This leg joins a walking toy's right foot to its hip and slides about 9 mm. Take as datum the rear end of the heel's hole and the hole's axis. It is 4.9 mm wide and 6.2 mm long, with a recess, 6.2 x 0.8 mm, at each end and a shallow groove, 0.18 mm deep with a radius of 0.6 mm, at left and right. The foot should hold square there, turn by hand and pull off with at most 25 N.

Behind it, a nylon hip offers a channel 7.8 mm wide and 2.6 mm high, with its floor 0.5 mm above a line through the datum that falls 20° to the rear. A 5.8 mm slot lies open below; the leg enters from behind. The channel is 9.2 mm long on its slope and, over the whole slide, lies about 2.5 to 19.5 mm behind the datum. A 4 mm nylon post, leaning 10° fore and aft, drives it with 18 N, 22.8 mm behind, 11 mm inboard and 4 mm above the datum. 50,000 a year.

Three jobs follow each other along the piece: a snap pin, a slide and a driven eye. Acetal, injection moulded with a side core, springs and slides on nylon.

The 4.8 mm pin is slit by 1.2 mm. Its halves bend sideways, so lips and ridges, which catch the far recess and the grooves, stand out only there. I expect about 20 N on or off, to be tested. Pin and 5.6 mm collar fit the 5.8 mm slot.

The shank is a flat bar, 7.6 x 2.4 mm, falling at 20° with 0.1 mm of play to each face of the channel. The post pushes 11 mm inboard of it and 9.5 mm above its end: 198 / 23 + 171 / 7.3 = 32 MPa.

A tail rises from there to the eye, which is 4.2 mm at its waist and widens to both faces, so the leaning post doesn't jam.

The model, in build123d:

```python
"""Right leg. Along +Y from the heel: a slit LEGO Technic pin, a flat shank that falls away behind it, and a tail that rises to the post."""

from math import cos, radians, tan
from build123d import *

PITCH = 8
GAP = 0.1  # every outline stands this far inside the grid
HOLE_D = 4.9
RECESS_H = 0.8
AXLE_D = 4.8
AXLE_LEAD = 0.3
THIN = 3.9
LAYER = PITCH / 2  # thin pieces stack at this pitch
PLAY = LAYER - THIN
LEAN = 10  # the body leans forward against the feet
CLIMB = 20  # against the floor
SHANK_W, SHANK_Z, KEEL_W = 7.6, (0.6, 3), 2.4  # a flat bar above the line that falls at CLIMB from the hole's axis at y = 0
EYE_IN, EYE_Y, EYE_Z, EYE_D, EYE_OUTER_D = 11, 22.8, 4, 4.2, 7
TAIL_W, TAIL_T, RISER_T, RISER_LEAN, KNEE = 5, 2.4, 3, 0.4, 3.2
PIN_SLIT, PIN_BORE, PIN_BORE_Y = 1.2, 3, -2.7
COLLAR_D, SLIT_ROOT, ROOT_L = 5.6, 2.4, 4  # at and behind the shoulder
LIP, LIP_BACK, LIP_LEAD = 0.35, 0.5, 0.35  # how far each lip stands off the pin, and its two ramps: about 20 N on or off
RIDGE_R = 0.6
RIDGE_H = 0.22
RIDGE_Y = -4.4
SIDES = (-1, 1)
ON_BASE = (Align.CENTER, Align.CENTER, Align.MIN)
UNDER_TOP = (Align.CENTER, Align.CENTER, Align.MAX)


def block(x0, x1, y0, y1, z0, z1, mode=Mode.ADD):
    """A box between its six faces, in the part that is being built."""
    with Locations(((x0 + x1) / 2, (y0 + y1) / 2, (z0 + z1) / 2)):
        Box(abs(x1 - x0), abs(y1 - y0), abs(z1 - z0), mode=mode)


PIN_L = PITCH - 2 * GAP - 2 * RECESS_H  # between the two recesses of the heel's hole
TAIL_Y = EYE_Y - TAIL_W / 2


def shank_z(y, face):
    """Height of the shank's lower (0) or upper (1) face, this far behind the ankle's shoulder."""
    return SHANK_Z[face] / cos(radians(CLIMB)) - y * tan(radians(CLIMB))


def tail_underside():
    """X and Z of the tail's corners, from the shank's outer edge up to the eye."""
    edge, low, high = SHANK_W / 2, shank_z(TAIL_Y, 0), EYE_Z - TAIL_T / 2
    return [(edge, low), (-edge, low), (-edge - RISER_LEAN, high - KNEE), (-edge - RISER_LEAN - KNEE, high), (-EYE_IN, high)]


pin, collar, edge = AXLE_D / 2, COLLAR_D / 2, SHANK_W / 2
crest = -PIN_L - LIP_BACK
tip = crest - LIP_LEAD
step, top = shank_z(TAIL_Y, 1), EYE_Z + TAIL_T / 2
back, knee = RISER_T - edge - RISER_LEAN, KNEE + RISER_T / 2
keel_end = (shank_z(0, 0) + collar) / tan(radians(CLIMB))
flare = TAIL_T / 2 * tan(radians(LEAN))
with BuildPart() as part:
    with BuildSketch():
        Polygon((0, tip), (pin - AXLE_LEAD, tip), (pin, crest), (pin, 0), (collar, 0), (collar, SLIT_ROOT), (0, SLIT_ROOT), align=None)
    revolve(axis=Axis.Y)
    split(bisect_by=Plane(Rot(-CLIMB, 0, 0)).offset(SHANK_Z[1]), keep=Keep.BOTTOM)  # the collar passes under the hip's roof
    for side in SIDES:  # lips and ridges stand out only in the way that the halves bend
        with Locations(Pos(side * LIP, crest) * Rot(90, 0, 90)):
            Cone(pin, pin - LIP_LEAD, LIP_LEAD, align=ON_BASE)
            Cone(pin - LIP - PLAY / 2, pin, LIP_BACK, align=UNDER_TOP)
        with Locations(Pos(side * (HOLE_D / 2 + RIDGE_H - RIDGE_R), RIDGE_Y) * Rot(90, 0, 90)):
            Cylinder(RIDGE_R, RIDGE_Y - crest, align=ON_BASE)
    with BuildSketch(Plane.YZ):
        Polygon(*[(y, shank_z(y, face)) for y, face in ((SLIT_ROOT, 0), (TAIL_Y, 0), (TAIL_Y, 1), (SLIT_ROOT, 1))], align=None)
    extrude(amount=edge, both=True)
    for half, end in ((collar, ROOT_L), (KEEL_W / 2, keel_end)):
        with BuildSketch(Plane.YZ):
            Polygon((SLIT_ROOT, -collar), (end, -collar), (end, shank_z(end, 1)), (SLIT_ROOT, shank_z(SLIT_ROOT, 1)), align=None)
        extrude(amount=half, both=True)
    with BuildSketch(Plane.XZ.offset(-EYE_Y)):
        Polygon(*tail_underside(), (-EYE_IN, top), (back - knee, top), (back, top - knee), (RISER_T - edge, step), (edge, step), align=None)
    extrude(amount=TAIL_W / 2, both=True)
    with Locations((-EYE_IN, EYE_Y, EYE_Z)):  # the eye is waisted for the leaning post
        Cylinder(EYE_OUTER_D / 2, TAIL_T)
        Cone(EYE_D / 2, EYE_D / 2 + flare, TAIL_T / 2, align=ON_BASE, mode=Mode.SUBTRACT)
        Cone(EYE_D / 2 + flare, EYE_D / 2, TAIL_T / 2, align=UNDER_TOP, mode=Mode.SUBTRACT)
    block(-PIN_SLIT / 2, PIN_SLIT / 2, tip, SLIT_ROOT, -PITCH, PITCH, Mode.SUBTRACT)
    with Locations(Pos(0, PIN_BORE_Y) * Rot(90, 0, 90)):
        Cylinder(PIN_BORE / 2, PIN_L, align=ON_BASE, mode=Mode.SUBTRACT)

result = part.part
```
